Cross ribs stiffen the trough between two long tubes that carry a machine table.

- The tubes' inner faces are 290 mm apart and vertical. A flat floor plate joins them; its top is the datum.
- A drive housing 100 mm wide travels along the middle, with its underside 63 mm above the datum. Nothing may touch it.
- The lead of a limit switch, 5 mm thick, runs lengthwise 100 mm left of the middle and 29 mm above the datum. The switch on its end has a 12 mm thread and must pass too.
- Five ribs share a side push of 600 N on the table's rails.
- Oil and wood dust fall on them, and leave through a 60 mm hole in the floor behind each rib. The bay in front of the first rib is closed and has no hole.
- 600 a year.

The rib should be as tall as the travelling housing allows, because it holds the tubes upright against the floor. At 58 mm it leaves 5 mm under the housing, enough for a welded frame.

It is a strip of 12 mm S235, 290 mm long, which meets both tubes and the floor and is welded to all three. Laser cutting gives the outline and the hole in one pass, which suits 600 a year.

The hole is 26 mm wide, centred on the lead at 100 mm from the middle and half the rib's height. The 12 mm switch goes through it with its lead attached. That leaves 16 mm of steel above and below.

The lower edge has a half-round notch of 15 mm radius in the middle, through which oil runs on to the next hole in the floor. Without it the first rib dams the front bay, where oil can stand 16 mm deep before it reaches the lead's hole. The weld to the floor stops at both sides of the notch, so that it stays open, and 43 mm of steel remain above it.

CAD program (CadQuery, mm):

```python
"""Bed rib."""

import cadquery as cq

TUBE_W = 100
TUBE_X = 195

result = (
    cq.Workplane("XZ", origin=(0, 6, 0))
    .rect(2 * TUBE_X - TUBE_W, 58, centered=(True, False))
    .extrude(12)
    .moveTo(-100, 29).circle(26 / 2).cutBlind(12)  # way for the front limit switch's lead
    .moveTo(0, 0).circle(30 / 2).cutBlind(12)  # half-round notch, through which oil runs to the next hole in the floor
)
```
